This screw draws a slide block backward in a hand tool, with a pull of 10.7 kN and a torque of up to 15.5 Nm from the nut that turns on it. Distances run rearward from its seat in the block, a floor with an 8 mm hole: the block's M12 x 1 thread runs from 1.5 to 14.5 mm, a 6 mm coil spring comes through the floor and must end about 12.5 mm behind it, and the 1/2-10 Acme nut, 27 mm long, starts with its front at 144.5 mm and finishes at 56.5 mm. Between block and nut the screw slides through bores of 13.5 and 13 mm; it is exposed to rain and grit, users may want to fit a keeper ring behind the nut, and the yearly need is 5,000.

The nut's two end positions ask for full thread from 56.5 to 171.5 mm. I give it full depth from 46 to 174 mm, with a tapered run-out in front, and end the screw at 183.5 mm with a 9.5 mm tail. A 3 mm cross hole there takes the keeper ring.

At the Acme root, 9.6 mm across, the pull gives 148 MPa and the torque 89 MPa of shear. The front end is the weaker place, because the spring sits in an 8 mm hole inside the M12 thread. Even if the whole pull and torque reached that ring of metal it would see about 260 MPa of tension and 91 MPa of shear, which together equal some 305 MPa of plain tension. Tempered 42CrMo4 bar carries this as bought, so the screw is turned and blackened with no heat treatment afterwards. These sums leave out the bending as the rail bows, so the screw needs a proof test too.

A 10.6 mm dog point, 2.5 mm long, bottoms on the block's floor, so the screw tightens against a definite seat. Winding the nut back drags the screw the other way, so locking compound in the M12 thread holds it there. The spring's hole is 12 mm deep, and its drill point centres the spring's rim.

CAD program (CadQuery, mm):

```python
"""Tension screw."""

from math import ceil, radians, tan
import cadquery as cq

ACME_D, ACME_ROOT, ACME_TIP, LEAD, FLANKS = 12.7, 9.6, 0.85, 2.54, 29
SPRING_WAY = 8
SCREW_L, SHANK_D, SHANK_L, NECK_D = 183.5, 12, 27, 11
THREAD_X, THREAD_FULL, TAIL_X, TAIL_D = 34, 46, 176, 9.5
KEEPER_X, KEEPER_D, KEEPER_TURN = 179.5, 3, 70  # cross hole for a keeper ring
DOG_D = 10.6
DOG_L = 2.5
SPRING_DEPTH = 12
DRILL_POINT = 118
POINT_L = SPRING_WAY / 2 / tan(radians(DRILL_POINT / 2))


def acme_groove(root_d, crest_d, x0, x1):
    """The turns of an Acme groove along X, from x0 until past x1."""
    root, over = root_d / 2, crest_d / 2 + (0.2 if crest_d > root_d else -0.2)
    wide = ACME_TIP + 2 * abs(over - root) * tan(radians(FLANKS / 2))
    section = [(root, -ACME_TIP / 2), (over, -wide / 2), (over, wide / 2), (root, ACME_TIP / 2)]
    helix = cq.Workplane(obj=cq.Wire.makeHelix(LEAD, LEAD, root))
    turn = cq.Workplane("XZ").polyline(section).close().sweep(helix, isFrenet=True, clean=False).val()
    return [turn.moved(cq.Location(cq.Plane.named("YZ", (x0 + k * LEAD, 0, 0))))
            for k in range(ceil((x1 - x0) / LEAD) + 1)]


def screw_outline():
    """Length and diameter at each corner, from the front end to the tail."""
    return [(0, DOG_D - 0.4), (0.2, DOG_D), (DOG_L, DOG_D), (DOG_L + (SHANK_D - DOG_D) / 2, SHANK_D),
            (SHANK_L, SHANK_D), (SHANK_L + 1.5, NECK_D), (THREAD_X, NECK_D), (THREAD_FULL, ACME_D),
            (TAIL_X - (ACME_D - TAIL_D) / 2, ACME_D), (TAIL_X, TAIL_D), (SCREW_L - 0.8, TAIL_D), (SCREW_L, TAIL_D - 1.6)]


spring_hole = [(0, SPRING_WAY / 2), (SPRING_DEPTH, SPRING_WAY / 2), (SPRING_DEPTH + POINT_L, 0)]
screw = (
    cq.Workplane("XY")
    .polyline([*spring_hole, (SCREW_L, 0), *[(x, d / 2) for x, d in reversed(screw_outline())]])
    .close()
    .revolve(360, (0, 0, 0), (1, 0, 0))
)

keeper_hole = (
    cq.Workplane("XY", origin=(KEEPER_X, 0, 0))
    .transformed(rotate=(-KEEPER_TURN, 0, 0))
    .circle(KEEPER_D / 2)
    .extrude(TAIL_D, both=True)
)
screw = screw.cut(keeper_hole)

for turn in acme_groove(ACME_ROOT, ACME_D, THREAD_X, TAIL_X):
    screw = screw.cut(cq.Workplane(obj=turn), clean=False)

result = screw
```
